This guard surrounds the four propellers of a 65 g indoor toy quadcopter. Datum: floor under the centre, z up, mm.
- Propellers: 55 dia, axes at (±36.3, ±36.3), z 34.6 to 41.3. No flat surface may reach them from the side or above.
- Mounts: on each axis a 9.1 dia neck rises from a shoulder at z 28, 11.1 dia, to z 34.1. The propellers go on afterwards.
- Each mount has two barbs on its tangential sides, 1.7 wide, reaching 6.2 from the axis, with undersides at z 26.15. The guard fits from above without tools.
- A child carries the aircraft by the guard's top, at least 15 above the propellers.
- Room: 200 across, up to z 70.
- It takes a fall of 1.5 m onto a hard floor, about 1 J, from any side.
- Make 100,000 a year at low cost.

To take 1 J the guard should bend, so it is an open frame of rods 1.45 to 2.0 mm thick in toughened PA6. Its 180 mm rim tops out at z 46.1, above the propellers. A crown ring with its underside at z 60.4 gives a handhold 19 mm over them.

Low cost points to one moulding with no slides. In plan the three rings do not overlap, the posts lean outward and no dome rib lies over a strut, so the parting can run through the middle of every rod. Long thin rods fill poorly from one point, so four small pads inside the crown take gates.

Collars rest on the shoulders. Three struts leave each one, 2.0 mm thick at the root, where they bend most, and 1.5 mm at the ring. Two loops per collar spring 0.45 mm over the barbs. Their 0.8 mm legs strain about 3 to 4 %, which the nylon should take; the fall is still to be tested.

The model, in CadQuery:

```python
"""Cage."""

import math
import cadquery as cq

ROTOR_XY = 36.3
ROTOR_R = ROTOR_XY * math.sqrt(2)
RIM_R, RIM_Z, RIM_D = 89.2, 45.3, 1.6
RING_R, RING_Z, RING_D = 80.6, 30.8, 1.8
CROWN_R, CROWN_Z, CROWN_D = 29.8, 61.2, 1.6
GATES, GATE_PAD_W, GATE_PAD_L, GATE_DRAFT = 4, 2.6, 1.0, 10  # pads inside the crown take the gates, one between each two heads of ribs
GATE_PAD_R, GATE_PAD_TOP = CROWN_R - 0.9, CROWN_Z + 0.85
POSTS, POST_D, KNUCKLE_D = 12, 1.7, 1.9
POST_FOOT_R, POST_HEAD_R = RING_R + 1.0, RIM_R - 0.9
RIB_D, RIB_BOW = 1.45, 5.7
RIB_HEAD_ANGLE, RIB_FOOT_ANGLE = 37.5, 7  # from the x and y axes
RIB_FOOT_R = RING_R - 0.9
STRUT_D, STRUT_ROOT_D, STRUT_ROOT_R, STRUT_ROOT_ANGLE = 1.5, 2.0, 5.7, 147
COLLAR_R, COLLAR_BORE_R, COLLAR_TOP = 5.65, 4.65, 31.9
LOOP_W, LOOP_T, LOOP_IN, LOOP_FOOT, LOOP_ROOT = 4.4, 0.8, 5.75, 24.9, 29.6
LOOP_EYE_W, LOOP_EYE_Z = 2.1, 25.9
DRAFT = 1.5
POD_STEP_Z = 28.0


def polar(radius, angle, z=0.0):
    return cq.Vector(radius * math.cos(math.radians(angle)), radius * math.sin(math.radians(angle)), z)


def rod(start, end, d):
    return cq.Solid.makeCylinder(d / 2, (end - start).Length, start, end - start)


def hoop(radius, z, d):
    section = cq.Plane(origin=(radius, 0, z), xDir=(0, 0, -1), normal=(0, 1, 0))
    return cq.Workplane(section).circle(d / 2).revolve(360, (0, radius), (-1, radius))


def turned(profile):
    """A solid of revolution about z from (radius, z) corners."""
    return cq.Workplane("XZ").polyline(profile).close().revolve(360, (0, 0), (0, 1))


def across(profile, width, plane="XZ"):
    """A profile drawn out to both sides of its plane."""
    return cq.Workplane(plane).workplane(offset=-width / 2).polyline(profile).close().extrude(width)


def tapered(half_width, z0, z1, length, draft=DRAFT, plane="XZ"):
    """A bar whose two flat sides draw together from z0 to z1."""
    end = half_width - abs(z1 - z0) * math.tan(math.radians(draft))
    return across([(-half_width, z0), (half_width, z0), (end, z1), (-end, z1)], length, plane)


def around(part, count, radius=0, start_angle=0):
    """Copies around z, with x pointing outward."""
    shape = part.val()
    return cq.Workplane("XY").polarArray(radius, start_angle, 360, count).eachpoint(lambda loc: shape.moved(loc))


def other_end(part):
    return part.rotate((0, 0, 0), (0, 0, 1), 180)


def rib_arc():
    """The centre line of the dome rib that lies next to +x, on the +y side."""
    head, foot = polar(CROWN_R, RIB_HEAD_ANGLE, CROWN_Z), polar(RIB_FOOT_R, RIB_FOOT_ANGLE, RING_Z)
    chord = (foot - head).normalized()
    out = (cq.Vector(0, 0, 1) - chord * chord.z).normalized()
    return cq.Edge.makeThreePointArc(head, (head + foot) * 0.5 + out * RIB_BOW, foot)


def loop_eye():
    """The opening between the legs of a snap loop; it widens upward, for the steel that forms it."""
    section = [(LOOP_IN - 0.05, LOOP_EYE_Z), (LOOP_IN + LOOP_T + 0.1, LOOP_EYE_Z), (LOOP_IN + LOOP_T + 0.5, COLLAR_TOP + 0.5), (LOOP_IN - 0.4, COLLAR_TOP + 0.5)]
    return across(section, 2 * LOOP_EYE_W, "YZ").intersect(tapered(LOOP_EYE_W / 2, LOOP_EYE_Z, COLLAR_TOP + 0.5, 18, -2.3))


def strut(root, end):
    """A rod that is thickest at the collar, where it is bent most."""
    return cq.Solid.makeCone(STRUT_ROOT_D / 2, STRUT_D / 2, (end - root).Length, root, end - root)


def collar():
    """The ring round one pod, with its two snap loops and its three struts; x points outward."""
    out = LOOP_IN + LOOP_T
    leg = [(LOOP_IN, LOOP_FOOT + 0.3), (LOOP_IN + 0.3, LOOP_FOOT), (out, LOOP_FOOT), (out + 0.1, RING_Z), (out + 0.05, COLLAR_TOP),
           (COLLAR_BORE_R + 0.2, COLLAR_TOP), (COLLAR_BORE_R + 0.2, LOOP_ROOT), (LOOP_IN - 0.07, LOOP_ROOT)]
    loop = across(leg, 2 * LOOP_W, "YZ").intersect(tapered(LOOP_W / 2, COLLAR_TOP, LOOP_FOOT, 18, 0.6))
    eye = loop_eye()
    part = (
        turned([(COLLAR_BORE_R + 0.25, POD_STEP_Z), (COLLAR_R - 0.05, POD_STEP_Z), (COLLAR_R, RING_Z), (COLLAR_R - 0.05, COLLAR_TOP),
                (COLLAR_BORE_R - 0.05, COLLAR_TOP), (COLLAR_BORE_R, POD_STEP_Z + 0.3)])
        .cut(tapered(LOOP_W / 2 + 0.1, POD_STEP_Z - 1, LOOP_ROOT, 16), clean=False)
        .union(loop, clean=False)
        .union(other_end(loop), clean=False)
        .union(strut(cq.Vector(COLLAR_R - 0.6, 0, RING_Z), cq.Vector(RING_R - ROTOR_R, 0, RING_Z)), clean=False)
    )
    for side in (-1, 1):
        root = polar(STRUT_ROOT_R, side * STRUT_ROOT_ANGLE, RING_Z)
        end = polar(RING_R, side * 360 / POSTS, RING_Z) - cq.Vector(ROTOR_R, 0, 0)
        part = part.union(strut(root, end), clean=False)
    return part.cut(eye, clean=False).cut(other_end(eye), clean=False)


def gate_pad():
    """A small flat on the crown's inner shoulder, from which a gate is cut; x points outward."""
    out, lean = GATE_PAD_R + GATE_PAD_L, (GATE_PAD_TOP - CROWN_Z) * math.tan(math.radians(GATE_DRAFT))
    section = [(GATE_PAD_R, CROWN_Z), (out, CROWN_Z), (out - 0.05, GATE_PAD_TOP), (GATE_PAD_R - lean, GATE_PAD_TOP)]
    return across(section, 2 * GATE_PAD_W).intersect(tapered(GATE_PAD_W / 2, CROWN_Z - 1, GATE_PAD_TOP + 1, 2 * RIM_R, plane="YZ"))


foot, head, arc = polar(POST_FOOT_R, 45, RING_Z), polar(POST_HEAD_R, 45, RIM_Z), rib_arc()
post = (
    cq.Workplane(obj=rod(foot, head, POST_D))
    .union(cq.Workplane("XY", origin=foot.toTuple()).sphere(KNUCKLE_D / 2))
    .union(cq.Workplane("XY", origin=head.toTuple()).sphere(KNUCKLE_D / 2))
)
rib = (
    cq.Workplane(cq.Plane(origin=arc.positionAt(0), normal=arc.tangentAt(0)))
    .circle(RIB_D / 2)
    .sweep(arc)
    .union(cq.Workplane("XY", origin=arc.positionAt(1).toTuple()).sphere(POST_D / 2))
)
cage = (
    hoop(RIM_R, RIM_Z, RIM_D)
    .union(hoop(RING_R, RING_Z, RING_D), clean=False)
    .union(hoop(CROWN_R, CROWN_Z, CROWN_D), clean=False)
    .union(around(collar(), 4, ROTOR_R, 45), clean=False)
    .union(around(gate_pad(), GATES, start_angle=180 / GATES), clean=False)
    .union(around(post, POSTS), clean=False)
    .union(around(rib, 4), clean=False)
    .union(around(rib.mirror("XZ"), 4), clean=False)
)

result = cage
```
